This is the fixed core of a drone's outrunner motor. Heights are above the mount's face, in mm.

Mount: four M5 screws from below on 24 × 60, and a 37 mm pilot recess 1.7 deep.

Stator: bore 70, stack from 16 to 50, windings reaching 4 beyond it at each end, between radii 39.5 and 50.5.

Shaft: two 6002 bearings (32 × 9), at 7 to 16 and 41 to 50, with a spacer between the inner rings.

Rotor: its ring, 116 outside, turns from 13 upward, and its fan sucks air up through the motor.

Leads: three 5 mm plugs and one of 3 mm go down 45 from the axis, at 0, ±18 and −9 across. The socket that takes them starts 37.5 from the axis and rises to 5.

Thrust is up to 385 N, either way, with 21.5 N m of torque. Wet air passes through. 960 a year.

Both bearing seats and the stator seat must run true to one another, so this is a turned part, in 7075. The stator seat and upper bearing seat come from one chucking.

The bearing seats are 31.98 mm, a light press. About 55 K of warming takes up its 0.02 mm, as aluminium grows more than steel, so retaining compound must hold the outer rings too. Between them a 28.5 mm shoulder stops each outer ring, so thrust is caught both ways. A step under the stator sets its height.

A 74 mm foot carries the screws. At 32 mm from the axis, 21.5 N m puts only about 170 N on each. Above it a 112 mm dish, 4.5 mm thick, shields the winding from below. Its top lies 3 mm under the turning ring and 2 mm under the coils.

Ten 14 mm holes in the dish let the fan draw air. They leave out the sector where the leads go down through holes of their own. Eight 12 mm holes lighten the column and leave 3.5 mm of wall on both sides.

CAD program (CadQuery, mm):

```python
"""Motor base. The mount's face, from which the brief counts heights, is z = 25."""

import math
import cadquery as cq

MOUNT_TOP = 25
MOTOR_HOLES = [(x, y) for x in (-12, 12) for y in (-30, 30)]  # four M5, 24 by 60
PILOT_D, PILOT_H = 37, 1.5
STATOR_BORE = 70
BASE_FOOT_D, BASE_HOLE_DEPTH, DISH_D, DISH_UNDER, DISH_TOP = 74, 10.6, 112, 30.5, 35
STACK_Z = 41
STACK_H = 34
COIL_R = 45
BEARING_D = 32
BEARING_W = 9
SEAT_SHOULDER = 28.5
SEAT_PRESS = 0.02
COLUMN_TOP = STACK_Z + STACK_H
BEARING_Z = (32, COLUMN_TOP - BEARING_W)
SPACER_Z = BEARING_Z[0] + BEARING_W
BASE_VENTS, BASE_CORES = (46, 14, 10), (25.5, 12, 8)  # radius, diameter, count
PHASE_PITCH = 18
BULLETS = [(-PHASE_PITCH, 5, 8), (0, 5, 8), (PHASE_PITCH, 5, 8), (-PHASE_PITCH / 2, 3, 5)]  # three phases and the thermistor: place, plug, hole


def sin(angle):
    return math.sin(math.radians(angle))


def cos(angle):
    return math.cos(math.radians(angle))


def polar(radius, angle):
    return radius * cos(angle), radius * sin(angle)


def circle_of(radius, count, start=0, step=None):
    return [polar(radius, start + k * (step or 360 / count)) for k in range(count)]


def profile(outline):
    """The half section of a turned piece, from its corners (radius, z)."""
    return cq.Workplane("XZ").polyline(outline).close()


SEAT_R, PILOT_R = (BEARING_D - SEAT_PRESS) / 2, PILOT_D / 2 - 0.025
BASE_OUTLINE = [
    (SEAT_R + 0.5, MOUNT_TOP - PILOT_H), (PILOT_R - 0.4, MOUNT_TOP - PILOT_H), (PILOT_R, MOUNT_TOP - PILOT_H + 0.4), (PILOT_R, MOUNT_TOP),
    (BASE_FOOT_D / 2 - 0.5, MOUNT_TOP), (BASE_FOOT_D / 2, MOUNT_TOP + 0.5), (BASE_FOOT_D / 2, DISH_UNDER), (DISH_D / 2 - 1, DISH_UNDER),
    (DISH_D / 2, DISH_UNDER + 1), (DISH_D / 2, DISH_TOP - 0.5), (DISH_D / 2 - 0.5, DISH_TOP),
    (STATOR_BORE / 2 + 1.5, DISH_TOP), (STATOR_BORE / 2 + 1.5, STACK_Z), (STATOR_BORE / 2, STACK_Z), (STATOR_BORE / 2, COLUMN_TOP - 1), (STATOR_BORE / 2 - 1, COLUMN_TOP),
    (SEAT_R + 0.5, COLUMN_TOP), (SEAT_R, COLUMN_TOP - 0.5), (SEAT_R, BEARING_Z[1]), (SEAT_SHOULDER / 2, BEARING_Z[1]),
    (SEAT_SHOULDER / 2, SPACER_Z), (SEAT_R, SPACER_Z), (SEAT_R, MOUNT_TOP - PILOT_H + 0.5)]
BASE_VENT_HOLES = circle_of(BASE_VENTS[0], BASE_VENTS[2], 45, 30)
BASE_CORE_HOLES = circle_of(BASE_CORES[0], BASE_CORES[2])


def make_motor_base():
    motor_holes = (
        cq.Workplane("XY", origin=(0, 0, MOUNT_TOP))
        .pushPoints(MOTOR_HOLES)
        .circle(5 / 2)  # M5
        .extrude(BASE_HOLE_DEPTH)
    )
    base = (
        profile(BASE_OUTLINE)
        .revolve(360, (0, 0, 0), (0, 1, 0))
        .copyWorkplane(cq.Workplane("XY", origin=(0, 0, COLUMN_TOP)))
        .pushPoints(BASE_CORE_HOLES)
        .hole(BASE_CORES[1])
        .cut(motor_holes)
        .pushPoints(BASE_VENT_HOLES)
        .hole(BASE_VENTS[1])
    )
    for y, _, hole in BULLETS:
        base = base.pushPoints([(COIL_R, y)]).hole(hole)
    return base


result = make_motor_base()
```
